- Carries the wound stator and both bearings of a drone's outrunner motor on a pod's roof.
- Datum: motor axis at the roof, z up.
- Roof: centring ring 24.36 mm across, 1.5 mm high; M3 screws come up 6 mm at x ±11, y ±19.05, each through an O-ring in a seat 5.5 mm across.
- Bearings: two of 12 × 24 × 6 mm, undersides at z 5.2 and 26.2, each fitted from its own end.
- Stack: 56 mm bore, z 24.1 to 33.9, with a round key of 1.4 mm radius at x 28.4.
- Winding plug: bears up at z 22.5; two pegs of 6.3 mm, 3 mm long, at x −22.7, y ±4.4.
- Coils begin at radius 31.
- Loads: 90 N upward through the lower bearing, 3.7 N m of torque, 14 N m of tilt.
- Rain gets in; the coils need air, and the controller in the pod must stay dry.
- 800 a year.

Bearings and stack must share one axis, so 6061 is turned for all the seats and then milled open.

**Bearings.** The seats are 23.99 mm. Between them the bore narrows to 21.6 mm, a ledge 1.2 mm wide for each outer ring. The upward load pushes the lower ring onto its ledge, so the press fit doesn't carry it.

**Stack.** It slides on a 55.9 mm rim and rests on a shoulder of 59 mm, clear of the coils. The keyway leaves only 0.6 mm of rim, so it lies at the end of a spoke.

**Air.** Six spokes, 2.4 mm wide, join the 29 mm hub to the rim. The window corners have a 3.2 mm radius, and two of them take the plug's pegs.

**Feet.** Six stand at 22 mm radius and four are tapped. Tilt and lift pull up to 390 N on one screw. The threads are blind, 6.8 mm deep in feet 8.5 mm high, so water can't follow them down into the pod. Their holes, 7.7 mm deep, must end flat: a common 118° drill point would go 0.75 mm deeper and leave only 0.05 mm of metal above it.

The model, in CadQuery:

```python
"""Stator carrier."""

import math
import cadquery as cq

CORNER = 3.2  # milled inside corners
LEAD_IN = 0.3
ROOF_Z = 21
PILOT_D = 24.4
M3_DRILL = 2.5
SHEETS = 28
SHEET_T = 0.35
STACK_Z, STACK_H = 45.1, SHEETS * SHEET_T
STATOR_BORE = 56
KEY_AT = 28.4
KEYWAY_D = 3
SPOKES, SPOKE_W, FOOT_D, FOOT_R, FOOT_H = 6, 2.4, 7, 22, 8.5
FOOT_THREAD_L, FOOT_DRILL_L = 6.8, 7.7  # blind, so that no water follows the thread
FEET = [(FOOT_R * math.cos(math.radians(a)), FOOT_R * math.sin(math.radians(a))) for a in (60, 120, 240, 300)]
HUB_D, WAIST_D, RIM_R = 29, 36, 26.3
SHOULDER_D, SHOULDER_T, SHOULDER_H = 59, 1.6, STACK_Z - ROOF_Z
SEAT_D = STATOR_BORE - 0.1
HUB_H, PILOT_DEPTH = SHOULDER_H + STACK_H, 4.5
BEARING_D = 24
BEARING_W = 6
BEARING_SPAN = 21
BEARING_H, BEARING_SEAT_D, ABUTMENT_D = 5.2, BEARING_D - 0.01, 21.6  # M7 seats, one on each side of the abutment


def lathe(*points):
    """A turned solid, from the (radius, height) corners of half its section."""
    return cq.Workplane("XZ").polyline(points).close().revolve(360, (0, 0, 0), (0, 1, 0))


def sectors(inner, outer, count, rib, height):
    """The windows between radial ribs, the first rib along x."""
    ribs = (
        cq.Workplane("XY")
        .polarArray((inner + outer) / 2, 0, 360, count)
        .rect(outer - inner + 4, rib)
        .extrude(height)
    )
    return cq.Workplane("XY").circle(outer).circle(inner).extrude(height).cut(ribs).edges("|Z").fillet(CORNER)


def foot_plan():
    """The carrier's lower end: six round feet, each blended into the hub."""
    blend, reach = HUB_D / 2 + CORNER, FOOT_D / 2 + CORNER
    along = (FOOT_R**2 + blend**2 - reach**2) / (2 * FOOT_R)
    across = math.sqrt(blend**2 - along**2)

    # ends and middle of the blend arc between hub and foot
    root = (along * HUB_D / 2 / blend, across * HUB_D / 2 / blend)
    toe = (FOOT_R + (along - FOOT_R) * FOOT_D / 2 / reach, across * FOOT_D / 2 / reach)
    dx = (FOOT_R - along) / reach - along / blend
    dy = -across / reach - across / blend
    scale = CORNER / math.hypot(dx, dy)
    middle = (along + dx * scale, across + dy * scale)

    def turned(x, y, spoke):
        a = 2 * math.pi * spoke / SPOKES
        return (x * math.cos(a) - y * math.sin(a), x * math.sin(a) + y * math.cos(a))

    plan = cq.Workplane("XY").moveTo(root[0], -root[1])
    for i in range(SPOKES):
        plan = (
            plan.threePointArc(turned(middle[0], -middle[1], i), turned(toe[0], -toe[1], i))
            .threePointArc(turned(FOOT_R + FOOT_D / 2, 0, i), turned(*toe, i))
            .threePointArc(turned(*middle, i), turned(*root, i))
            .threePointArc(turned(HUB_D / 2, 0, i + 0.5), turned(root[0], -root[1], i + 1))
        )
    return plan.close()


under, c = SHOULDER_H - SHOULDER_T, LEAD_IN
carrier = lathe(
    (0, FOOT_H),
    (WAIST_D / 2, FOOT_H),
    (WAIST_D / 2, under),
    (SHOULDER_D / 2, under),
    (SHOULDER_D / 2, SHOULDER_H),
    (SEAT_D / 2, SHOULDER_H),
    (SEAT_D / 2, HUB_H - c),
    (SEAT_D / 2 - c, HUB_H),
    (0, HUB_H),
)
carrier = carrier.cut(sectors(HUB_D / 2, RIM_R, SPOKES, SPOKE_W, HUB_H).translate((0, 0, FOOT_H)))
carrier = carrier.union(foot_plan().extrude(FOOT_H))

# pilot bore, and a bearing seat on each side of the abutment
pilot, seat, abutment = PILOT_D / 2, BEARING_SEAT_D / 2, ABUTMENT_D / 2
lower, upper = BEARING_H + BEARING_W, BEARING_H + BEARING_SPAN
carrier = carrier.cut(
    lathe(
        (0, 0),
        (pilot + c, 0),
        (pilot, c),
        (pilot, PILOT_DEPTH - c),
        (seat, PILOT_DEPTH),
        (seat, lower),
        (abutment, lower),
        (abutment, upper),
        (seat, upper),
        (seat, HUB_H - c),
        (seat + c, HUB_H),
        (0, HUB_H),
    )
)

keyway = cq.Workplane("XY", origin=(KEY_AT, 0, SHOULDER_H)).circle(KEYWAY_D / 2).extrude(STACK_H)
carrier = carrier.cut(keyway)

feet = cq.Workplane("XY").pushPoints(FEET)
carrier = carrier.cut(feet.circle(3 / 2).extrude(FOOT_THREAD_L))  # M3
carrier = carrier.cut(feet.circle(M3_DRILL / 2).extrude(FOOT_DRILL_L))

result = carrier
```
